Dough sheets laid on top of a pasta cutter must slide to the nip between two rollers, and this piece forms the front half of that feed as well as the front wall. It spans two side plates, 145 mm apart and 1.5 mm thick, which may be pierced to hold it; measured rearward from the nip and up from the underside, an 18 mm roller turns at (−8.5, 21), a 6 mm rod passes at (−18, 10.5), the plates' front edges lean back 13° from (−31, 0) to a height of 37 mm, and a stripper that reaches forward to −14.75 must come out straight down. Cooks grip it to lift the 0.72 kg cutter, it touches dough and is brushed clean, and the yearly need is 40,000.

I make it as a bent strip with one section along its whole length, from a progressive die: 0.5 mm DC01, polished and chromed for the dough.

The lip starts 3.5 mm in front of the nip, at a height of 30.5 mm, and rises forward at 20°, so the sheet slides the right way. It clears the roller by 1.1 mm. The front panel leans 13° like the plates and lies about 6 mm inside their edges. A 3.5 mm foot turns under the rod, stiffens the lower edge and stops at −15, just clear of the stripper's way out.

Its ends bear on the plates. Each end has two tabs, folded double to 1.54 mm, that press into 1.5 mm slots. A single 0.5 mm tab would need a slot punch a third as wide as the plate is thick. The folds have tapered noses to find the slots. A shallow dent, 0.3 mm deep, marks each end of the front panel.

The model, in FreeCAD:

```python
"""Front cover.

The origin is the top of the lip's rear edge, 3.5 in front of the nip and 30.5 above the underside, midway between the plates.
x runs forward up the lip's 20 degree slope, y square to it and downward, z along the rollers.
"""

import FreeCAD as App
import Part
from FreeCAD import Vector

HALF = 72.5  # to the inner face of a side plate
PLATE_T = 1.5
COVER_T = 0.5
FRONT = dict(t=COVER_T, half=HALF, flats=[6, 17.5, 3.5], bends=[(97, 6.5), (90, 4.5)], tabs=[(0, 1, 4), (2, 0.5, 2.5)])
SLOT_W = PLATE_T
HEM_TIGHT = 0.04
HEM_W = SLOT_W + HEM_TIGHT
TAB_L, TAB_LEAD = PLATE_T + HEM_W / 2, 0.4  # the fold stands out as a round, tapered nose
DENT_AT, DENT_L, DENT_W, DENT_H = 3.5, 11.5, 1.2, 0.3  # at each end of the front cover
DENT_EDGE = 0.4  # it stops just short of the edge
DENT_Z = HALF - DENT_EDGE - DENT_W / 2

Z = Vector(0, 0, 1)


def flat_places(strip):
    """Where each flat of a bent strip starts, on its outer face: x along the flat, y into the bends."""
    places = [App.Placement()]
    for length, (angle, radius) in zip(strip["flats"], strip["bends"]):
        outer = radius + strip["t"]
        bend = App.Placement(Vector(length, outer, 0), App.Rotation(Z, angle))
        places.append(places[-1] * bend * App.Placement(Vector(0, -outer, 0), App.Rotation()))
    return places


def hemmed_tab(width):
    """A cover's tab, from the plate's inner face along z and back again."""
    mid, inner = HEM_W / 2, HEM_W - COVER_T
    hem = Part.Wire([
        Part.makePolygon([Vector(0, inner, 0), Vector(0, HEM_W, 0), Vector(0, HEM_W, PLATE_T)]),
        Part.Arc(Vector(0, HEM_W, PLATE_T), Vector(0, mid, TAB_L), Vector(0, 0, PLATE_T)).toShape(),
        Part.makePolygon([Vector(0, 0, PLATE_T), Vector(0, 0, 0), Vector(0, COVER_T, 0), Vector(0, COVER_T, PLATE_T)]),
        Part.Arc(Vector(0, COVER_T, PLATE_T), Vector(0, mid, TAB_L - COVER_T), Vector(0, inner, PLATE_T)).toShape(),
        Part.makePolygon([Vector(0, inner, PLATE_T), Vector(0, inner, 0)]),
    ])
    hem = Part.Face(hem).extrude(Vector(width, 0, 0))

    corners = [(0, 0), (width, 0), (width, PLATE_T), (width - TAB_LEAD, TAB_L), (TAB_LEAD, TAB_L), (0, PLATE_T), (0, 0)]
    outline = Part.makePolygon([Vector(x, 2 * HEM_W, z) for x, z in corners])
    outline = Part.Face(outline).extrude(Vector(0, -4 * HEM_W, 0))
    return hem.common(outline)


def bent_strip(strip):
    """A strip that spans the side plates along z, with its tabs at both ends."""
    places, flats, t, half = flat_places(strip), strip["flats"], strip["t"], strip["half"]
    section = Part.Face(Part.makePolygon([
        Vector(0, 0, -half),
        Vector(0, t, -half),
        Vector(0, t, half),
        Vector(0, 0, half),
        Vector(0, 0, -half),
    ]))

    parts = []
    for place, length in zip(places, flats):
        parts.append(section.extrude(Vector(length, 0, 0)).transformed(place.toMatrix()))
    for place, length, (angle, radius) in zip(places, flats, strip["bends"]):
        end = section.translated(Vector(length, 0, 0))
        bend = end.revolve(Vector(length, radius + t, 0), Z, angle)
        parts.append(bend.transformed(place.toMatrix()))

    for flat, start, width in strip["tabs"]:
        tab = hemmed_tab(width)
        for shape, z in [(tab, half), (tab.mirror(Vector(0, 0, 0), Z), -half)]:
            place = places[flat] * App.Placement(Vector(start, 0, z), App.Rotation())
            parts.append(shape.transformed(place.toMatrix()))
    return parts[0].multiFuse(parts[1:]).removeSplitter()


def dent(y, z):
    """A dent's tapered form, rising from y on the front cover's long flat, with a straight root below."""
    form = Part.makeBox(DENT_L, 2 * DENT_H, DENT_W, Vector(DENT_AT, -DENT_H, -DENT_W / 2))
    form = form.makeFillet(1.5 * DENT_H, [e for e in form.Edges if e.BoundBox.YLength > DENT_H])
    form = form.makeChamfer(DENT_H, [e for e in form.Edges if all(v.Y > 0 for v in e.Vertexes)])
    place = flat_places(FRONT)[1] * App.Placement(Vector(0, y, z), App.Rotation())
    return form.transformed(place.toMatrix())


raised = [dent(COVER_T, z) for z in (-DENT_Z, DENT_Z)]
sunk = [dent(0, z) for z in (-DENT_Z, DENT_Z)]

result = bent_strip(FRONT).multiFuse(raised).cut(sunk).removeSplitter()
Part.show(result)
```
